A sliding pin keeps a spring-loaded bait hopper shut until a servo draws it back. It must also let the hopper click shut under a push of the hand, while the servo stands still.

Datum is the deck wall's face, x outward along the pin. The hopper's wall begins at x = 10.5, is 2.5 mm thick and has a 6 mm hole; its lower edge is rounded to a 5 mm radius on the side toward the pin. It comes down from above, and pulls up with 11 N once caught. The pin runs in a bush of 4.15 mm bore from x = 3.5 to 7. Behind that is a 6.8 mm bore to x = -11.6, then a 4.6 mm hole to x = -13.6. A coil spring, 5.4 mm inside, fills the last 11.1 mm of the bore. A 5 x 1 mm O-ring must seal it.

The servo's 2 mm upright dowel moves from x = -19.3 to -23.7, wandering 0.2 mm sideways. Travel ends at 4.6 mm. Wet, gritty bait. 2,400 a year.

Free-cutting 303 stainless suits a small turned part in the wet; bevel and slot are milled afterwards.

The tip reaches x = 13.5, so it bites 3 mm past the hopper's face. The dowel draws it 4.4 mm, which leaves 1.4 mm clear. At 4 mm diameter, 11 N acting 4.75 mm outside the bush gives only 8 MPa. The top of the tip is bevelled at 30 degrees to the hopper's travel, so the descending wall pushes the pin in, while the straight underside holds against the upward pull. The bevel starts at x = 11.5, 1 mm beyond the hopper's face, so it relies on the wall's rounded lower edge; a square one could land on the pin's straight top and jam.

A 6.6 mm piston, 4 mm long, rests on the bush and carries the ring in a 5 mm groove. The 5.2 mm stem guides the spring, and its shoulder at x = -7 ends the stroke.

The 4.5 mm tail has a slot 7 mm long and 2.8 mm wide. The dowel pulls at its rear end, has 5 mm free ahead for the click, and keeps the bevel facing up.

CAD program (build123d, mm):

```python
"""Latch pin."""

import math
from build123d import *

def sin(angle):
    return math.sin(math.radians(angle))


def cos(angle):
    return math.cos(math.radians(angle))


LATCH_GAP = 10.5
GUIDE_HEAD = 7
GUIDE_BORE = 6.8
GUIDE_DEEP = 11.6
PIN_D, PIN_TIP, PIN_LAND, BEVEL, PIN_BUSH_L, STROKE = 4, LATCH_GAP + 3, 0.5, 30, 3.5, 4.6  # the bevel leans so far from the box's travel
PISTON_D, PISTON_L, PISTON_X = GUIDE_BORE - 0.2, 4, GUIDE_HEAD - PIN_BUSH_L  # at rest its front lies on the bush
GROOVE_D, GROOVE_W = 5, 1.5  # squeezes an O-ring 5 x 1 by 10%; ring, bore and pin are greased with silicone
STEM_D, TAIL_D, PIN_TAIL, SLOT_W, SLOT_L = 5.2, 4.5, 22.5, 2.8, 7  # the stem carries the spring, and its shoulder ends the stroke
DOG_D = 2
DOG_ARM = 8
HORN_THROW = 32
LATCH_SERVO_X = -21.5
SLOT_END = LATCH_SERVO_X + DOG_ARM * sin(HORN_THROW / 2) - DOG_D / 2


def leaning(point, outward, lean):
    """The plane of a wall through point, facing outward and leaning back by lean."""
    return Plane(point, z_dir=Vector(outward) * cos(lean) + Vector(0, 0, sin(lean)))


def turned(outline, axis=Axis.Z):
    """A solid of revolution from (radius, height) corners, about z or about x."""
    with BuildPart() as piece:
        with BuildSketch(Plane.XZ):
            Polygon(*(outline if axis == Axis.Z else [(h, r) for r, h in outline]), align=None)
        revolve(axis=axis)
    return piece.part


pin, piston, groove, stem, tail = PIN_D / 2, PISTON_D / 2, GROOVE_D / 2, STEM_D / 2, TAIL_D / 2
back, land, shoulder = PISTON_X - PISTON_L, (PISTON_L - GROOVE_W) / 2, STROKE - GUIDE_DEEP
with BuildPart() as latch:
    add(turned([(0, PIN_TIP), (pin, PIN_TIP), (pin, PISTON_X), (piston, PISTON_X), (piston, PISTON_X - land), (groove, PISTON_X - land), (groove, back + land), (piston, back + land),
                (piston, back), (stem, back), (stem, shoulder), (tail, shoulder), (tail, 0.3 - PIN_TAIL), (tail - 0.3, -PIN_TAIL), (0, -PIN_TAIL)], Axis.X))
    split(bisect_by=leaning((PIN_TIP, 0, PIN_LAND - pin), (1, 0, 0), BEVEL), keep=Keep.BOTTOM)  # the box slides down this bevel and clicks in
    with BuildSketch():  # the dog keeps the bevel up, and has room here while the box pushes the pin in
        with Locations((SLOT_END + SLOT_L / 2, 0)):
            SlotOverall(SLOT_L, SLOT_W)
    extrude(amount=TAIL_D, both=True, mode=Mode.SUBTRACT)

result = latch.part
```
